Under each corner of a drone's landing gear we want a cushion that takes about 9 J in a hard landing while pushing back with no more than about 1,300 N, since the tubes above it would bend. It fits under a level 14 mm tube whose axis is 40.5 mm above the ground. Along the tube from the cushion's middle, a leg fitting begins 30 mm to one side and an end cap 40 mm to the other. Under the fitting, at 40 mm, is the head of an M3 screw, 5.5 mm across and 3 mm high, on a flat 8 mm wide and 11 mm below the tube's axis; it can serve to place the cushion. The ground may be stony, and 800 are made a year.

Nine joules at 1,300 N means about 14 mm of travel, so the cushion must be tall and soft. Natural rubber of 60 Shore A fills the 33.5 mm under the tube, on a base of 18 × 40 mm. Solid, it would be too stiff. Three upright 9 mm holes, 12 mm apart, take away 28% of the section and give the rubber room to bulge. The travel is an estimate to be tested.

The top is a saddle of 14.1 mm bore that stops 2 mm below the tube's axis, so the foot goes on from below and is bonded. A tongue, 3 mm thick and 10 mm wide, reaches under the leg fitting. Its 5.6 mm eye fits over the screw's head and sets both place and turn.

It is pressed in a two-plate mould that parts at the saddle's rim and steps down to the tongue; the holes and saddle all draw in one direction.

The part in CadQuery (millimetres):

```python
"""Foot."""

import cadquery as cq

SKID_Z = 40.5
LEG_Y = 47
GEAR_D = 14
KEEL_W = 8
KEEL_H = 11
CAP_BORE = GEAR_D + 0.1
FOOT_Y, FOOT_W, FOOT_L, FOOT_CORNER, FOOT_RIM = 87, 18, 40, 6, 2
FOOT_CELLS, FOOT_CELL_D, FOOT_CELL_PITCH = 3, 9, 12
TONGUE_T, TONGUE_EYE = 3, 5.6  # its tongue lies against the flat under the leg fitting, round the M3 screw's head


def foot_block():
    """The foot's body before it is hollowed. The tube's axis is y, and the leg fitting lies toward -y."""
    return (
        cq.Workplane("XY")
        .workplane(offset=-SKID_Z)
        .rect(FOOT_W, FOOT_L)
        .extrude(SKID_Z - FOOT_RIM)
        .edges("|Z")
        .fillet(FOOT_CORNER)
    )


def foot_tongue():
    eye = LEG_Y - FOOT_Y
    return (
        cq.Workplane("XY")
        .workplane(offset=-KEEL_H)
        .moveTo(0, eye / 2)
        .slot2D(abs(eye) + KEEL_W + 2, KEEL_W + 2, 90)
        .moveTo(0, eye)
        .circle(TONGUE_EYE / 2)
        .extrude(-TONGUE_T)
    )


def make_foot():
    bore = cq.Workplane("XZ").circle(CAP_BORE / 2).extrude(FOOT_L / 2, both=True)
    cells = (
        cq.Workplane("XY")
        .rarray(1, FOOT_CELL_PITCH, 1, FOOT_CELLS)
        .circle(FOOT_CELL_D / 2)
        .extrude(-SKID_Z)
    )
    return foot_block().union(foot_tongue()).cut(bore).cut(cells)


result = make_foot()
```
